Between a servomotor and its gearbox, a slit sleeve must be squeezed onto the motor's 19 mm shaft, and let go again when the motor is changed.

- Sleeve: 21.98 mm outside, 14.5 long above a 26 mm shoulder, with two opposite slits. The shoulder is the datum.
- Grip: 7.16 N m without slip, reversing, at up to 5,000 rpm.
- Room: it turns in a 46 mm bore, with 20 mm of height.
- Access: only a straight 11 mm hole, square to the axis, 14 mm to one side of it and 7 above the shoulder.
- Unbalance, ready to run: 20 g mm at most.
- The space is dry and closed.
- We need 30,000 a year.

Access from one side, off the axis, suits a ring with a single slit and one cross screw that a key can reach. The M5 lies 15 mm from the axis at mid-height, 7 mm. That is 1 mm off the hole's centre, and its 4 mm key still passes freely.

Counting only the screw's own force on each side of the shaft, 7.16 / (0.12 x 0.019) = 3.1 kN is needed. That is 220 MPa in an M5, which leaves enough to close the sleeve as well.

The ring is C45, 42 mm outside, 22 inside and 14 high, so it covers nearly the whole sleeve. The slit is 2 mm. The screw head sits in a seat open to the rim. Its corner swings at 22.2 mm, inside the bore's 23.

Slit and seat would leave about 85 g mm of unbalance. Two 5.2 mm holes on the opposite side bring it to an estimated 15 or less. The ring is turned, drilled, milled for the head's seat, tapped, slit and blackened.

The part in build123d (millimetres):

```python
"""Clamp ring."""

import math
from build123d import *

CLEAR = {3: 3.4, 4: 4.3, 5: 5.5, 6: 6.6, 8: 9}  # ISO 273
EDGE, LEAD = 0.3, 0.5  # broken edge, lead-in
SLEEVE_D = 22
CLAMP_D, CLAMP_H, CLAMP_GAP, CLAMP_X, CLAMP_SEAT, CLAMP_SCREW, CLAMP_CBORE = 42, 14, 2, -15, 6, 5, 9
TRIM_D, TRIM_PCD, TRIM_ANGLES = 5.2, 32, (6, 34)  # two holes balance the slit and the screw's seat


def polar(radius, degrees):
    return radius * math.cos(math.radians(degrees)), radius * math.sin(math.radians(degrees))


def broken(points):
    """A contour of (diameter, z) points; a third number chamfers that corner."""
    out = []
    for k, (d, z, *size) in enumerate(points):
        if not size:
            out.append((d, z))
            continue
        for d2, z2, *_ in (points[k - 1], points[(k + 1) % len(points)]):
            part = size[0] / math.hypot((d2 - d) / 2, z2 - z)
            out.append((d + (d2 - d) * part, z + (z2 - z) * part))
    return out


def section(points):
    """Half the section of a round piece."""
    with BuildSketch(Plane.XZ) as half:
        with BuildLine():
            Polyline(*[(d / 2, z) for d, z in broken(points)], close=True)
        make_face()
    return half.sketch


CLAMP_RING = [(SLEEVE_D, 0, EDGE), (CLAMP_D, 0, LEAD), (CLAMP_D, CLAMP_H, LEAD), (SLEEVE_D, CLAMP_H, EDGE)]
TRIM_HOLES = [polar(TRIM_PCD / 2, a) for a in TRIM_ANGLES]

with BuildPart() as ring:
    revolve(section(CLAMP_RING), Axis.Z)
    Box(CLAMP_D, CLAMP_GAP, CLAMP_H, align=(Align.MAX, Align.CENTER, Align.MIN), mode=Mode.SUBTRACT)
    for start, d, way in ((CLAMP_SEAT, CLAMP_CBORE, 1), (0, CLEAR[CLAMP_SCREW], 1), (0, CLAMP_SCREW, -1)):
        with BuildSketch(Plane.XZ.offset(start)):
            with Locations((CLAMP_X, CLAMP_H / 2)):
                Circle(d / 2)
        extrude(amount=way * CLAMP_D, mode=Mode.SUBTRACT)
    with Locations((CLAMP_X, -CLAMP_SEAT, CLAMP_H / 2)):  # the head's seat is open to the rim
        Box(CLAMP_D, CLAMP_D, CLAMP_CBORE, align=(Align.MAX, Align.MAX, Align.CENTER), mode=Mode.SUBTRACT)
    with Locations(*TRIM_HOLES):
        Hole(TRIM_D / 2)

result = ring.part
```
